In a miniature servo this gear takes the motor's speed down and passes it to the next, lower wheel, spinning freely on a fixed 0.8 mm steel pin. Measured up from the land it stands on, a 9-tooth pinion (module 0.15, shift 0.4) drives it at 3.78 to 1 from 3.225 mm away, with teeth from z 0.55 to 1.55; on the opposite side it drives a 32-tooth wheel (module 0.2, shift -0.35) at 3.2 to 1, 4.2 mm away from z 0 to 0.55, and a 2.92 mm pinion on that wheel's axis rises past it. All teeth are 20 degree, a fixed boss ends at z 1.4 above, torque reaches 1.5 mN m in both directions and speed 9,800 rpm, in light grease; 300,000 a year are needed.

The input is high and the output low, so the wheel sits on top and its pinion hangs below. The ratios give 34 teeth on the wheel and 10 on the pinion.

Module 0.15 keeps the wheel to 5.25 mm across, which passes the neighbouring 2.92 mm pinion with 0.12 mm to spare. The wheel is 0.55 mm thick and starts at z 0.75, so it clears the wheel it drives by 0.2 mm. Its top at 1.3 leaves 0.1 mm of end play under the boss.

At stall the pinion's teeth carry about 1.5 N, little enough for nylon. Wheel and pinion are moulded as one piece, so nothing has to be pressed together or can slip. The bore has 0.03 mm of play and a lead-in at both ends.

Three gates fill the wheel evenly. They sit in wells 0.25 mm deep in its free face, so their marks cannot rub on the boss.

CAD program (FreeCAD, mm):

```python
"""First gear. It goes onto its pin pinion first, and stands on a land of the deck.

Drawn upside down: z = 0 is the wheel's free face, which runs 1.3 above that land, and the pinion points up.
"""

import math
import FreeCAD as App
import Part
from FreeCAD import Vector

FINE_LEAD_IN = 0.15  # where a wall or bearing is too small for more
DECK_Z = 11.6  # top of the gear deck
PRESSURE_ANGLE, BACKLASH = 20, 0.02
DEDENDUM, ROOT_ROUND = 1.25, 0.35  # in modules, with a full round root
WHEEL_GAP = 0.2  # between wheels that overlap
FACES = (0.55, 1.0, 1.75, 2.95)  # of the second, third, fourth and output wheel: they grow with the torque
LEVELS = [DECK_Z + FINE_LEAD_IN + sum(FACES[:k]) + k * WHEEL_GAP for k in range(len(FACES))]
FIRST_Z = LEVELS[1] + FACES[0]  # the wheel's free face; its pinion hangs under its wheel
SECOND_Z = LEVELS[0]
WHEEL = (0.15, 34, -0.4, 0.9)  # module, count, shift, addendum
PINION = (0.2, 10, 0.35, 1)
GATES, GATE_WELL_D, GATE_WELL_H, GATE_RING = 3, 0.9, 0.25, 0.7  # wells that sink the gate marks, on a ring of 0.7 of the root circle
RUN_PLAY = 0.03
PIN_D = 0.8


def polar(radius, angle):
    return Vector(radius * math.cos(math.radians(angle)), radius * math.sin(math.radians(angle)), 0)


def root_radius(teeth):
    module, count, shift, _ = teeth
    return module * (count / 2 - DEDENDUM + shift)


def tip_radius(teeth):
    module, count, shift, addendum = teeth
    return module * (count / 2 + addendum + shift)


def gate_radius(wheel):
    return GATE_RING * root_radius(wheel)


def gear_outline(teeth, first_tooth):
    """Involute spur teeth with profile shift; one tooth points along first_tooth (degrees)."""
    module, count, shift, _ = teeth
    pressure = math.radians(PRESSURE_ANGLE)
    pitch = module * count / 2
    base, root = pitch * math.cos(pressure), root_radius(teeth)
    foot = max(root + module * ROOT_ROUND, base)
    thickness = module * (math.pi / 2 + 2 * shift * math.tan(pressure)) - BACKLASH / 2

    def half(radius):
        roll = math.acos(base / radius)
        return math.degrees(thickness / (2 * pitch) + math.tan(pressure) - pressure - math.tan(roll) + roll)

    low, high = (math.sqrt(r * r - base * base) for r in (foot, tip_radius(teeth)))
    flank, step = [math.hypot(base, low + (high - low) * k / 4) for k in range(5)], 360 / count
    edges = []
    for k in range(count):
        middle = first_tooth + k * step
        side, other = ([polar(r, middle + way * half(r)) for r in flank] for way in (1, -1))
        next_foot = polar(flank[0], middle + step - half(flank[0]))
        edges += [
            Part.Arc(other[0], other[1], other[2]).toShape(),
            Part.Arc(other[2], other[3], other[4]).toShape(),
            Part.LineSegment(other[4], side[4]).toShape(),
            Part.Arc(side[4], side[3], side[2]).toShape(),
            Part.Arc(side[2], side[1], side[0]).toShape(),
            Part.Arc(side[0], polar(root, middle + step / 2), next_foot).toShape(),
        ]
    return Part.Face(Part.Wire(edges))


def pinion_teeth(teeth, first_tooth, height):
    """A pinion standing on z = 0, its teeth chamfered at the end that slides into mesh."""
    end = tip_radius(teeth) - FINE_LEAD_IN
    pinion = gear_outline(teeth, first_tooth).extrude(Vector(0, 0, height))
    return pinion.common(Part.makeCone(end + height, end, height))


def lead_in(at, d, way, size=FINE_LEAD_IN):
    """The countersink at the mouth of a bore; way is +1 for a mouth that looks up."""
    return Part.makeCone(d / 2 + size, d / 2, size, at, Vector(0, 0, -way))


def gate_wells(wheel):
    """Wells in a wheel's face at z = 0, in which the marks of the gates lie below the running face."""
    return [
        Part.makeCone(GATE_WELL_D / 2, GATE_WELL_D / 2 - GATE_WELL_H / 2, GATE_WELL_H, polar(gate_radius(wheel), k * 360 / GATES))
        for k in range(GATES)
    ]


def compound_gear(wheel, face, pinion, height, axle_d, driver_side, driven_side):
    """Wheel and pinion. A gap of the wheel faces its driver, a tooth of the pinion the wheel that it drives."""
    part = gear_outline(wheel, driver_side + 180 / wheel[1]).extrude(Vector(0, 0, face))
    part = part.fuse(pinion_teeth(pinion, driven_side, height)).removeSplitter()
    bore_d = axle_d + RUN_PLAY
    part = part.cut(Part.makeCylinder(bore_d / 2, height))
    for tool in [lead_in(Vector(0, 0, 0), bore_d, -1), lead_in(Vector(0, 0, height), bore_d, 1)] + gate_wells(wheel):
        part = part.cut(tool)
    return part


result = compound_gear(WHEEL, FACES[0], PINION, FIRST_Z - SECOND_Z, PIN_D, 0, 180)
Part.show(result)
```
